A folding seat swings on two pivots at its rear. The side rails lie further in than the pivots' mounting faces, so each rail needs a piece that steps it across.

Measured from the pivot axis, forward:
- Pivot bush: 12 outside, with a 20 mm flange against this piece's outer face. On the inner face, 10 further in, a disc spring of 22.5 bears round the bush.
- Rail: 25 high, centred on the pivot's level. Its outer face lies in the plane of that inner face, and it begins 17 forward. M6 screws come through it from inside at 33 and 61.
- The seat board lies 12.5 above the pivot's level and must not be touched.
- Worst load: 600 N vertically at the pivot. The seat folds through 70 degrees.

800 a year; used outdoors.

The space between bush flange and spring is 10, so a flat bar 10 thick fills it and no bend or joggle is needed. It is laser-cut from 12 mm plate of aluminium 6061-T6, which leaves 2 for facing, 85 long and 24 high with round ends. That height keeps its top 0.5 under the seat board.

At the pivot, 600 N acts 33 from the first screw: 20 N m. The section there, less its 6 mm thread, has a modulus of 945 mm³, so the stress is 21 MPa, and the plate yields at about 240. The two screws, 28 apart, hold that moment with 1.3 kN at most.

I tap the M6 threads in this plate, so the screws go in from the inner side without nuts outside. The pivot hole is reamed to 12. The plate is faced to thickness, because the bush's length decides how hard the disc spring presses.

CAD program (FreeCAD, mm):

```python
"""Rail plate. The pivot's axis is Z, and forward is -X."""

import FreeCAD as App
import Part
from FreeCAD import Vector

BAR = 10
SEAT_PIVOT = (-47, 477)
RAIL_SCREWS = (-108, -80)


def eyes(a, b, r):
    """Two round ends and the straight flanks between them."""
    p = [Vector(a, -r, 0), Vector(a, r, 0), Vector(b, r, 0), Vector(b, -r, 0)]
    return Part.Face(Part.Wire([
        Part.Arc(p[0], Vector(a + r, 0, 0), p[1]).toShape(),
        Part.LineSegment(p[1], p[2]).toShape(),
        Part.Arc(p[2], Vector(b - r, 0, 0), p[3]).toShape(),
        Part.LineSegment(p[3], p[0]).toShape(),
    ]))


def drill(shape, places, d, depth):
    return shape.cut([Part.makeCylinder(d / 2, depth, place, Vector(0, 0, -1)) for place in places])


def make_rail_plate():
    plate = eyes(0, RAIL_SCREWS[0] - SEAT_PIVOT[0], 12).extrude(Vector(0, 0, BAR))
    plate = drill(plate, [Vector(0, 0, BAR)], 12, BAR)
    plate = drill(plate, [Vector(x - SEAT_PIVOT[0], 0, BAR) for x in RAIL_SCREWS], 6, BAR)
    return plate


result = make_rail_plate()
Part.show(result)
```
